- Damps the common-mode noise that an inverter sends into the grid.
- Three phase bars pass through it together, 84 A each. Their currents cancel except for the noise.
- The bars run inside a plastic sleeve with rounded ends, 98 x 22 outside and 50 long. The core slides over it and stands on its flange.
- A leakage sensor, 22 high, shares the sleeve.
- A circuit board's edge lies 78 from the sleeve's centre, along its long side.
- Inner air up to about 70 °C.
- One per inverter, 20,000 a year.

With the bars as a single turn, inductance has to come from the material and from a short magnetic path. Nanocrystalline ribbon has far higher permeability than ferrite at these frequencies.

A round ring over a 98 sleeve would have a mean path of about 344. An oval one that follows the sleeve has 2 x 76 + π x 33.5 = 257, a quarter less, and so gives more inductance from the same section.

The ribbon is wound on an oval mandrel, annealed, bonded with resin and coated with epoxy, which protects the brittle layers.

The opening is 99 x 23, with 0.5 of room round the sleeve for glue. The outside is 120 x 44, a build of 10.5, and stays 18 clear of the board. A height of 22 leaves the sensor its place on the sleeve and gives a section of 10.5 x 22 = 231 mm² over the coating. With about 0.5 of epoxy all round, and ribbon filling about 0.8 of the rest, 9.5 x 21 x 0.8 = 160 mm² of that is metal, and only this counts for the inductance.

The part in FreeCAD (millimetres):

```python
"""Ring core."""

import FreeCAD as App
import Part
from FreeCAD import Vector

TIGHT_R = 0.5
HOLDER_SLEEVE = (98, 22)
RING_BUILD, RING_H = 11, 22


def slots(length, width):
    r = width / 2
    x = length / 2 - r
    wire = Part.Wire([
        Part.LineSegment(Vector(-x, -r, 0), Vector(x, -r, 0)).toShape(),
        Part.Arc(Vector(x, -r, 0), Vector(x + r, 0, 0), Vector(x, r, 0)).toShape(),
        Part.LineSegment(Vector(x, r, 0), Vector(-x, r, 0)).toShape(),
        Part.Arc(Vector(-x, r, 0), Vector(-x - r, 0, 0), Vector(-x, -r, 0)).toShape(),
    ])
    return Part.Face(wire)


length, width = HOLDER_SLEEVE
core = slots(length + 2 * RING_BUILD, width + 2 * RING_BUILD).extrude(Vector(0, 0, RING_H))
core = core.cut(slots(length + 2 * TIGHT_R, width + 2 * TIGHT_R).extrude(Vector(0, 0, RING_H)))

result = core
Part.show(result)
```
